This part joins a drone's motor to its arm and roofs over the motor controller. Take the motor's axis as origin, with z = 0 at the seam to a 120 mm round lower cover. The motor's base stands at z = 20 on four M4 screws at 25 mm radius, and its 35 mm hub reaches down to z = 17. The arm is a 32 mm thin-walled tube that ends 52 mm from the axis; it falls toward the motor at 4 degrees to the seam and crosses it 75 mm out, where it has a 5 mm hole in its top. Round its end, 51 to 59 mm out, lies a rubber seal of 35.5 mm, which this part and the cover squeeze between them. A separate lower clamp half grips the tube with four M4 screws, 68 and 89 mm out and 23.5 mm to either side.

Below hang the controller board, on M3 screws at ±27 mm with its top at z = -25.8, and a lamp or aerial on an M5 stud at 46 mm, opposite the arm, with its seat at z = 6. The cover takes four M3 screws at 55 mm radius. Three motor leads pass the roof near 36 mm, also opposite the arm. The rotor lifts 120 N and twists with 5 N·m at peak. The inside must stay dry under a hose; 40,000 a year.

Lift acts 75 mm from the middle of the clamp, so the part has to carry 120 N x 0.075 m = 9 N·m from a thin roof into a tube. Roof, ribs, clamp half and posts in one piece suit die casting in A380, with only the threaded holes drilled and tapped afterwards.

The roof is a drum with 1.8 mm walls, pierced only for the motor's leads and its four screws. Water can creep under the motor's base and along the screws, so each needs sealant under its head to keep the inside dry. Two ribs, 3.2 mm thick, run from the motor's screws to the upper half of the clamp and deepen toward it. Four shallower ribs lead to the cover's screws.

The clamp half is 44 mm long, but its inner 7.5 mm is the seat of the seal and does not grip. Friction alone might let the pod turn on the tube, so a 4.9 mm peg enters a hole in it.

Long posts reach down to the board, and a recess clears the motor's hub. The slot for the leads tapers by 5 degrees a side, so a rubber plug wedges in it. Everything below the roof draws toward the seam without slides. Beyond 79 mm out the tube's axis lies above the part's lower edge, so the sides of a round bore would close in below it, by 0.04 mm a side at the outer end, and catch on the die; from the axis down they open by 1 degree a side instead. The outside of the clamp half narrows likewise over its last 2.5 mm, so there the die parts along the axis.

The model, in CadQuery:

```python
"""Motor mount."""

import math
import cadquery as cq

TUBE_D = 32
TUBE_BORE = 29
POD_D = 120
POD_TOP = 20
POD_WALL = 1.8
POD_GAP = 0.3
POD_LEAN = 4
NECK_D = 38.5
NECK_END = -96
CLAMP_X = -75
TUBE_END = -52
POD_SCREWS = [(x, y) for x in (-89, -68) for y in (-23.5, 23.5)]
RIM_SCREW_R = 55
RIM_TURNS = range(45, 360, 90)
SEAL_X = (16, 24)
SEAL_D = 35.5
SEAL_SQUEEZE = 0.35
MOTOR_SCREWS = [(25 * math.cos(math.radians(a)), 25 * math.sin(math.radians(a))) for a in range(45, 360, 90)]
ESC_Z = -27.4
BOARD_T = 1.6
ESC_SCREWS = [(x, y) for x in (-27, 27) for y in (-27, 27)]
POD_GATE = (20, 1.6)
AERIAL_X = 46
AERIAL_SEAT = 6
STUD_D = 5
STUD_L = 7
PHASE_WAY_X = 36.2
PHASE_SLOT = (8.6, 20, 4)
PHASE_PLUG_H = 5
HUB_D = 35
HUB_BOTTOM = 17
LEAN = math.radians(POD_LEAN)
IN_POD = cq.Plane(origin=(CLAMP_X, 0, 0), xDir=(0, 1, 0), normal=(math.cos(LEAN), 0, -math.sin(LEAN)))  # the tube's axis at the middle of the clamp
RIM_SCREWS = [(RIM_SCREW_R * math.cos(math.radians(a)), RIM_SCREW_R * math.sin(math.radians(a))) for a in RIM_TURNS]
TAP_DRILL = {3: 2.5, 4: 3.3, 5: 4.2, 6: 5, 8: 6.8, 10: 8.5}


def disc(d, z0, z1, draft, *places):
    """Round posts from z0 to z1, narrowing by the draft."""
    height = abs(z1 - z0)
    far = d / 2 - height * math.tan(math.radians(draft))
    up = cq.Vector(0, 0, 1 if z1 > z0 else -1)
    return cq.Workplane().newObject(
        [cq.Solid.makeCone(d / 2, far, height, cq.Vector(x, y, z0), up) for x, y in places or [(0, 0)]]
    )


def rectangle(length, width, r=0):
    sketch = cq.Sketch().rect(length, width)
    return sketch.vertices().fillet(r).reset() if r else sketch


def oblong(length, width, r, place, z0, z1, draft):
    """A block from z0 to z1, narrowing by the draft; r rounds its upright edges."""
    inset = abs(z1 - z0) * math.tan(math.radians(draft))
    near = rectangle(length, width, r)
    far = rectangle(length - 2 * inset, width - 2 * inset, r - inset if r else 0)
    return (
        cq.Workplane("XY", origin=(*place, z0))
        .placeSketch(near, far.moved(cq.Location(cq.Vector(0, 0, z1 - z0))))
        .loft(ruled=True)
    )


def tapped(size, depth, z, places):
    """Tapped holes that enter at z and run up."""
    d, thread = TAP_DRILL[size], depth - 2
    tool = (
        cq.Workplane("XZ")
        .polyline([(0, -1), (size / 2, -1), (size / 2, thread), (d / 2, thread), (d / 2, depth), (0, depth + 0.3 * d)])
        .close()
        .revolve(360, (0, 0, 0), (0, 1, 0))
    )
    return [tool.translate((x, y, z)) for x, y in places]


def pod_shell(inset):
    """The drum of the mount."""
    return disc(POD_D - 2 * inset, POD_GAP, POD_TOP - inset, 8).faces(">Z").edges().fillet(5 - inset)


def gate_land():
    """A flat on the rim, at which the casting's gate is trimmed"""
    return cq.Workplane().box(2, *POD_GATE, centered=(True, True, False)).translate((POD_D / 2 - 1, 0, POD_GAP))


def clamp_half(end, ear):
    """A half sleeve round the tube, with four ears for the clamp screws."""
    half = (
        cq.Workplane(IN_POD)
        .circle(NECK_D / 2)
        .extrude(30, both=True)
        .intersect(oblong(end - NECK_END, 2 * NECK_D, 0, ((end + NECK_END) / 2, 0), POD_GAP, NECK_D, 1.5))
    )
    for x, y in POD_SCREWS:
        half = half.union(oblong(9, 14, 4, (x, y - math.copysign(2.5, y)), POD_GAP, POD_GAP + ear, 1.5))
    return half


def motor_mount_casting():
    """A roof under the motor, pierced for its screws and leads. Two deep ribs lead the lift from the motor screws into the upper half of the clamp."""
    under, inside = POD_TOP - POD_WALL, pod_shell(POD_WALL / 2)
    mount = (
        pod_shell(0)
        .union(clamp_half(TUBE_END, 9))
        .union(oblong(40, 50, 3, (CLAMP_X + 5, 0), POD_GAP, POD_GAP + 3, 2))
        .union(gate_land())
        .cut(pod_shell(POD_WALL))
    )

    # seat of the seal
    mount = mount.union(oblong(12, SEAL_D + 4, 0, (TUBE_END - 6.5, 0), under + 1, POD_GAP, 1.5).intersect(inside))

    rib_side = (
        cq.Workplane("XZ")
        .polyline([(-60, 0), (TUBE_END, 0), (-22, POD_TOP - 4), (-22, POD_TOP), (-60, POD_TOP)])
        .close()
        .extrude(30, both=True)
    )
    for side in (1, -1):
        rib = oblong(38, 3.2, 0, (-41.5, side * (SEAL_D / 2 + 1)), under + 1, POD_GAP, 1.5)
        mount = mount.union(rib.intersect(inside).intersect(rib_side))

    for turn in RIM_TURNS:
        for piece in (
            oblong(27, 2.2, 0, (43.5, 0), under + 1, under - 6, 2),
            oblong(14, 8.4, 4, (RIM_SCREW_R + 2, 0), under + 1, POD_GAP, 1.5),
        ):
            mount = mount.union(piece.rotate((0, 0, 0), (0, 0, 1), turn).intersect(inside))

    mount = (
        mount.union(disc(13, under + 1, POD_TOP - 4, 3, *MOTOR_SCREWS))
        .union(disc(HUB_D + 4.4, under + 1, HUB_BOTTOM - 0.6 - POD_WALL, 3))
        .union(disc(7.6, under + 1, ESC_Z + BOARD_T, 1, *ESC_SCREWS))
        .union(disc(10.6, under + 1, AERIAL_SEAT, 1.5, (AERIAL_X, 0)))
        .union(oblong(PHASE_SLOT[0] + 3.6, PHASE_SLOT[1] + 3.6, 5.8, (PHASE_WAY_X, 0), under + 1, POD_TOP - PHASE_PLUG_H, 3))
        .cut(disc(5, POD_TOP, POD_TOP - 4, 3, *MOTOR_SCREWS))
        .cut(disc(HUB_D + 0.6, POD_TOP, HUB_BOTTOM - 0.6, 3))
        .cut(oblong(*PHASE_SLOT, (PHASE_WAY_X, 0), POD_TOP, POD_TOP - PHASE_PLUG_H, 5))
    )

    # below the tube's axis its sides open by 1 degree, so that they draw
    r, deep = TUBE_D / 2, 3
    wide = r + deep * math.tan(math.radians(1))
    bore = (
        cq.Workplane(IN_POD)
        .moveTo(r, 0)
        .threePointArc((0, r), (-r, 0))
        .lineTo(-wide, -deep)
        .lineTo(wide, -deep)
        .close()
        .extrude(30, both=True)
    )
    seal = (
        cq.Workplane(IN_POD)
        .workplane(offset=SEAL_X[0] - 0.5)
        .circle(SEAL_D / 2 - SEAL_SQUEEZE)
        .extrude(SEAL_X[1] - SEAL_X[0] + 1.5)
    )
    mount = mount.cut(bore).cut(seal)

    # the peg that clocks the pod on its tube
    peg_x = CLAMP_X + (TUBE_D + TUBE_BORE) / 4 * math.sin(LEAN)
    return mount.union(disc(4.9, TUBE_D / 2 + 1, TUBE_BORE / 2 - 0.5, 2, (peg_x, 0)))


MOUNT_HOLES = (
    tapped(4, 14, POD_GAP, POD_SCREWS)
    + tapped(3, 10, POD_GAP, RIM_SCREWS)
    + tapped(3, 10, ESC_Z + BOARD_T, ESC_SCREWS)
    + tapped(STUD_D, STUD_L + 3.5, AERIAL_SEAT, [(AERIAL_X, 0)])
)

result = motor_mount_casting()
for hole in MOUNT_HOLES:
    result = result.cut(hole)
```
